- Guides hoses and a cable over the moving stages of a forklift mast.
- It turns on a fixed steel pin of 39.95 mm diameter.
- Width available: 40.6 between its neighbours. Radius available: 81 from the pin's axis, where a cross tie of the inner mast rises past.
- It carries at most a 20 hose with an 8 cable, or two 10 hoses, side by side.
- Smallest inside bend radius: 50 for the 20 hose, 32 for the others.
- Hose pull about 200 N in all, running at 0.13 m/s while lifting or lowering.
- 5 to 40 °C, dusty, and nobody greases it.
- Four a truck, 600 a year.

With 200 N and no grease, the sheave can be its own bearing. Acetal runs dry on the steel pin and is kind to the hose covers. The section is solid and nearly 40 mm thick at the hub, which would sink and leave voids in a mould, so it is turned from bar.

The tread is 118 mm across. Its 59 mm radius keeps the 20 mm hose above its 50 mm limit. The groove is 30 mm wide: the large hose and the cable take 28 mm, and the rest is clearance. Flanges 14 mm high reach past the large hose's middle, so it cannot climb out. That makes the sheave 146 mm across.

It is 40 mm wide, which leaves 0.6 mm of side play. The bore is 40.15 mm, 0.2 mm over the pin. Cooling by 20 K takes about 0.09 mm of that, so it still turns at 5 °C.

The model, in FreeCAD:

```python
"""Hose sheave."""

import FreeCAD as App
import Part
from FreeCAD import Vector

SHEAVE_R = 65
SHEAVE_W = 40
HOSE_D = 12

tread, half = 2 * SHEAVE_R - HOSE_D, SHEAVE_W / 2
bore_r, tread_r, rim_r = 40.15 / 2, tread / 2, (tread + 28) / 2
chamfer = 1

# A section of (radius, z), revolved about z
section = [
    (bore_r, -half + chamfer),
    (bore_r + chamfer, -half),
    (rim_r - chamfer, -half),
    (rim_r, -half + chamfer),
    (rim_r, -15),
    (tread_r, -15),
    (tread_r, 15),
    (rim_r, 15),
    (rim_r, half - chamfer),
    (rim_r - chamfer, half),
    (bore_r + chamfer, half),
    (bore_r, half - chamfer),
]
points = [Vector(r, 0, z) for r, z in section]
profile = Part.Face(Part.makePolygon(points + points[:1]))
sheave = profile.revolve(Vector(0, 0, 0), Vector(0, 0, 1), 360)

result = sheave
Part.show(result)
```
